Between the two cargo levels of a delivery robot, a visible strip closes the front from z 560 to 580 and serves as the upper level's sill. From the drive axle's middle (x right, y forward, z from the floor), its edge follows the body: half-width 229.5, front 263, sides leaning in by 1.2° toward the front, superellipse exponent 4.5 about y −40.

It rests on a frame rail (top z 577, y 70 to 90) and on a steel plate (top z 564) with M3 threads at (±125, 200). Behind it are the frame's 20 mm square uprights at (±206, 80), the side panels' edges at y 123.5, and the upper cargo liner, 386 wide, 3 thick and rounded by 24 at its outer corners, whose front at y 82 is sealed to the strip with 3 mm sponge. Release cables of 2 mm cross the plate at (±67, 200), z 569. Gears turn on that plate. Their shafts, with 14 mm hubs, already stand at (±202, 145) when the strip goes on from the front. Lock bolts of 5 mm rise at (±24, 222), and sensor tips reach z 578.5 at (±34.6, 232.6). Each door's catch, at z 583 to 585, must be stopped 11.75 mm from its bolt, against 13 N. A 4 mm partition is guided at x 0, y 160.

Expect 50 N of cargo, spilt drinks and UV-C light; 3,000 a year.

One moulding can be sill, trim, door stop and drip guard together. ASA has no butadiene, so it ages more slowly under UV than ABS, and black pigment keeps the damage to its surface. But it is known for standing sunlight, which holds no UV-C, so a sample must first be aged under the lamp. It is drawn upward, so every upstanding feature lies along the draw.

The floor is 3 mm thick. A cross rib at y 200 and three short ribs ahead of it stand on the steel plate and carry the 50 N. The rear edge lies on the rail. The M3 heads sit in 8.6 mm wells below the sill, so cargo slides over them.

The shaft openings are slots, 16 mm wide and open to the rear, so the strip passes shafts that are already fitted. Kerbs 5 mm high at x ±172 keep spilt drink from these slots, and collars 2 mm high do so at the bolts. Each kerb runs from the sill's rear edge to its front edge: if it ended at y 229, clear of the doors' inside, drink would run round it through the last 9 mm. Ahead of there it is only 1 mm high, since the doors hang 2 mm above the sill. Drink leaves over the front edge first.

The liner reaches past the kerbs: at x ±173 its rounded corner is only 0.4 mm up, so drink would leave it on the slots' side too. Each kerb therefore turns outward along the rear edge, 5 mm high, to x ±190; the liner's outside has risen as high by x ±187. The sponge must come up behind this turn to its top, or the liner's corner stays open. That is asked of the seal's designer: on each side a further piece 3 mm thick, 5 mm high and 19 mm long, from x ±171 to ±190.

The stops rise to z 586, just above the catches. Two short walls 4.4 mm apart guide the partition. Pockets over the sensors leave 1 mm of floor, which keeps them covered.

The part in CadQuery (millimetres):

```python
"""Door strip."""

import math
import cadquery as cq

SIDES = (1, -1)  # right, left
FAR = 600  # beyond the robot's sides, front and back, but not its top
LIMITER_D, LIMITER_GRIP = 4.5, 0.06  # knurled sleeves that take a screw's clamping force past the moulding
WALL = 3
COVE = WALL / 2
DRAFT = 1.2
SHUT_OFF = 5
FULL = 4.5  # how nearly square the plan is; 2 would be an ellipse
SEAM_Y = -40  # the widest line, where rear shell and side panels meet
SEAM = 0.5
BODY = [(50, 221, -253, 254), (100, 226, -259, 261), (180, 229, -264, 265), (260, 229.5, -265, 265), (520, 229.5, -265, 264), (640, 229.5, -265, 259),
        (760, 229, -263, 248), (840, 225, -260, 236), (900, 214, -255, 224), (950, 205, -248, 212), (1000, 201, -240, 198), (1050, 199, -232, 184)]
DOOR_EDGE_Y = 127.5
DOOR_SIDE_GAP = 4
STRIP_Z = (560, 580)
WELL_D = 8.6
BAR = 20
FRAME_X = 206
FRAME_Y = (80, -140)
MOUTH_Y = FRAME_Y[0] + BAR / 2
LINER_W = 386
LINER_FRONT_Y = 82
KERB_X = 172
KERB_H = 6
LOW_KERB_H = 1  # at the kerbs' front ends, where the doors hang 2 above the sill
KERB_END_X = 190  # along the rear edge the kerbs turn outward, past the liner's rounded corners
SILL_Y = LINER_FRONT_Y + 2.2
SILL_RIB_X = 100
SILL_RIB_END = 236
DIVIDER_T = 4
SLOTTED_GAP = DIVIDER_T + 0.4
TRACK_L = 40
TRACK_Y = 160
HINGE_X = 202
HINGE_Y = 145
HUB_D = 14
DRIVE_Z = (532, 564)
SILL_SCREW = (125, 200)
LOCK_AT = ((77, 222), (24, 222))
BOLT_D = 5
CATCH_NOSE = 11
SHUT_STOP = CATCH_NOSE + 0.75  # from the bolt to the stop that the motor runs the catch against
SENSOR_AT = 15
SENSOR_D = 5
RELEASE_NOTCH_X = 67
UP, DOWN = (0, 0, 1), (0, 0, -1)


def tan(degrees):
    return math.tan(math.radians(degrees))


def mirrored(half):
    """A whole outline from the corners of its right half."""
    return [*half, *((-x, y) for x, y in reversed(half))]


def peg(point, axis, d, length, draft=0.0):
    """A boss or core pin, d across at point, that widens along axis by its draft."""
    point, axis = cq.Vector(*point), cq.Vector(*axis)
    if draft:
        return cq.Solid.makeCone(d / 2, d / 2 + length * tan(draft), length, point, axis)
    return cq.Solid.makeCylinder(d / 2, length, point, axis)


def pad(point, w, h, r, length, draft):
    """A rounded rectangle that widens along z by its draft."""
    grow = length * tan(draft)
    bottom = cq.Sketch().rect(w, h)
    top = cq.Sketch().rect(w + 2 * grow, h + 2 * grow)
    if r:
        bottom = bottom.vertices().fillet(r)
        top = top.vertices().fillet(r + grow)
    top = top.moved(cq.Location(cq.Vector(0, 0, length)))
    return cq.Workplane("XY").placeSketch(bottom, top).loft(ruled=True).translate(point)


def arch(z, half, start, end, steps=18):
    """Half a plan at height z: from (half, start) round (0, end) to (-half, start). Its sides lean in."""
    fine = []
    for k in range(401):
        t = k * math.pi / 400
        rise = (end - start) * math.sin(t) ** (2 / FULL) if 0 < k < 400 else 0
        x = (half - tan(DRAFT) * rise) * math.copysign(abs(math.cos(t)) ** (2 / FULL), math.cos(t))
        fine.append(cq.Vector(x, start + rise, z))
    far = [0]
    for a, b in zip(fine, fine[1:]):
        far.append(far[-1] + (b - a).Length)
    points = [fine[0]]
    for k in range(1, steps):
        s = far[-1] * k / steps
        i = sum(f <= s for f in far) - 1
        points.append(fine[i] + (fine[i + 1] - fine[i]) * ((s - far[i]) / (far[i + 1] - far[i])))
    points.append(fine[-1])
    ends = [cq.Vector(-tan(DRAFT), s, 0).normalized() * (far[-1] / steps) for s in SIDES]
    curve = cq.Edge.makeSpline(points, tangents=ends, parameters=list(range(steps + 1)), scale=False)
    return cq.Wire.assembleEdges([curve, cq.Edge.makeLine(points[-1], points[0])])


def row_at(rows, z):
    """The row at any height, on a curve through the rows that never overshoots them."""
    rates = [[(v - u) / (b[0] - a[0]) for u, v in zip(a, b)] for a, b in zip(rows, rows[1:])]
    slopes = [rates[0], *([2 * p * q / (p + q) if p * q > 0 else 0 for p, q in zip(a, b)] for a, b in zip(rates, rates[1:])), rates[-1]]
    k = min(max(sum(r[0] <= z for r in rows) - 1, 0), len(rows) - 2)
    h = rows[k + 1][0] - rows[k][0]
    t = (z - rows[k][0]) / h
    return [(1 + 2 * t) * (1 - t) ** 2 * a + t * (1 - t) ** 2 * h * p + t * t * (3 - 2 * t) * b + t * t * (t - 1) * h * q
            for a, b, p, q in zip(rows[k], rows[k + 1], slopes[k], slopes[k + 1])]


def within(rows, wall):
    """Rows for the inside of a wall that is measured square to the slope."""
    near = [(rows[max(k - 1, 0)], rows[min(k + 1, len(rows) - 1)]) for k in range(len(rows))]
    return [(r[0], *(v - math.copysign(wall, v) * math.hypot(1, (q - p) / (b[0] - a[0])) for v, p, q in zip(r[1:], a[1:], b[1:]))) for r, (a, b) in zip(rows, near)]


def half_loft(rows, wall=0):
    """The front half of a body; with wall, the room in it, which runs a little past the seam."""
    start = SEAM_Y + SEAM / 2 - (1 if wall else 0)
    wires = [arch(z, half, start, front) for z, half, _, front in within(rows, wall)]
    return cq.Workplane(obj=cq.Solid.makeLoft(wires, True))


def skin_y(x, z, wall=0):
    """Where the front skin stands at that x and z."""
    _, half, _, front = row_at(BODY, z)
    deep = front - SEAM_Y - wall
    return SEAM_Y + deep * (1 - (abs(x) / (half - wall - tan(DRAFT) * deep)) ** FULL) ** (1 / FULL)


# The black strip between the levels; its top is the upper level's sill
low, high = STRIP_Z
drive_z = DRIVE_Z[1]
_, half, rear, front = row_at(BODY, low)


def lean(z):
    return (z, half - (z - low) * tan(2), rear, front - (z - low) * tan(2.5))


edge_y = DOOR_EDGE_Y - DOOR_SIDE_GAP + SEAM
edge_x = FRAME_X + BAR / 2
kerb_y = round(skin_y(KERB_X, high, 2 * WALL))
screw_x, rib_y = SILL_SCREW
lock_x, lock_y = LOCK_AT[1]
# A Hall switch's place, diagonally outward and forward of the bolt
sensor_x = lock_x + SENSOR_AT / math.sqrt(2)
sensor_y = lock_y + SENSOR_AT / math.sqrt(2)

# All above the sill but the kerbs' low front ends, which so end flush with its front edge
over_sill = cq.Workplane("XY", origin=(0, 0, high)).box(2 * FAR, 2 * FAR, 2, centered=(True, True, False))
for s in SIDES:
    over_sill = over_sill.cut(pad((s * KERB_X, kerb_y + 8, high - 1), 1.6, 24, 0, 4, -1.5))

outside = half_loft([lean(low), lean(high + LOW_KERB_H)]).cut(over_sill)
for s in SIDES:
    # A well for a screw, whose floor bears on the drive plate
    outside = (
        outside
        .cut(peg((s * screw_x, rib_y, drive_z + WALL), UP, WELL_D, 70, 0.8))
        .cut(peg((s * screw_x, rib_y, drive_z - 1), UP, LIMITER_D - LIMITER_GRIP, WALL + 2))
    )
    # A kerb, with its turn along the rear edge, and a collar keep spilt drink from the gears and the lock
    x = s * lock_x
    outside = (
        outside
        .union(pad((s * KERB_X, (kerb_y + SILL_Y - 1) / 2, high - 1), 2, kerb_y - SILL_Y + 1, 0.8, KERB_H, -1.5))
        .union(pad((s * (KERB_X - 0.5 + KERB_END_X) / 2, SILL_Y, high - 1), KERB_END_X - KERB_X + 0.5, 4, 0.8, KERB_H, -1.5))  # its rear half is cut off flush with the sill
        .union(peg((x, lock_y, high - 1), UP, BOLT_D + 6, 3, -2))
        .cut(pad((s * HINGE_X, HINGE_Y - 30, high - 5), HUB_D + 2, HUB_D + 62, HUB_D / 2, 6, SHUT_OFF))
        .cut(peg((x, lock_y, high - 5), UP, BOLT_D + 1.5, 9))
    )
    shutting = cq.Plane(origin=(x, lock_y, high - 1), xDir=(s * (HINGE_Y - lock_y), lock_x - HINGE_X, 0), normal=(0, 0, 1))
    stop = pad((SHUT_STOP + 7, 0, 0), 14, 3, 1.2, 7, -1.5).val().moved(shutting.location)
    outside = (
        outside
        .union(stop)  # the upper leaf's stop
        .union(pad((s * (SLOTTED_GAP / 2 + 1), TRACK_Y, high - 1), 2, TRACK_L, 0.8, 9, -1))  # the divider's groove
    )

inside = half_loft([lean(low - 1), lean(high - WALL)], WALL).faces(">Z").edges(">Y").fillet(COVE)
for s in SIDES:
    inside = inside.cut(peg((s * screw_x, rib_y, drive_z), UP, WELL_D + 4.4, 70, 0.8))
# The ribs stand on the drive plate
inside = inside.cut(pad((0, rib_y, drive_z), 2 * KERB_X, 1.6, 0, high - drive_z, 0.6))
for x in (-SILL_RIB_X, 0, SILL_RIB_X):
    inside = inside.cut(pad((x, (rib_y + SILL_RIB_END) / 2, drive_z), 1.6, SILL_RIB_END - rib_y, 0, high - drive_z, 0.6))
for s in SIDES:
    inside = (
        inside
        .union(peg((s * sensor_x, sensor_y, high - 1), DOWN, SENSOR_D + 3, WALL, 5))  # room for the Hall switches' tips
        .union(pad((s * RELEASE_NOTCH_X, rib_y, drive_z - 1), 8, 6, 0, 10, -3))  # the lower locks' release cables pass the rib
    )

rear_edge = [(FAR, edge_y), (edge_x, edge_y), (edge_x, MOUTH_Y + SEAM), (LINER_W / 2, MOUTH_Y + SEAM), (LINER_W / 2, SILL_Y)]
behind = (
    cq.Workplane("XY", origin=(0, 0, low - 5))
    .polyline(mirrored([(FAR, -FAR), *rear_edge]))
    .close()
    .extrude(high + KERB_H - (low - 5))
)

result = outside.cut(inside).cut(behind)
```
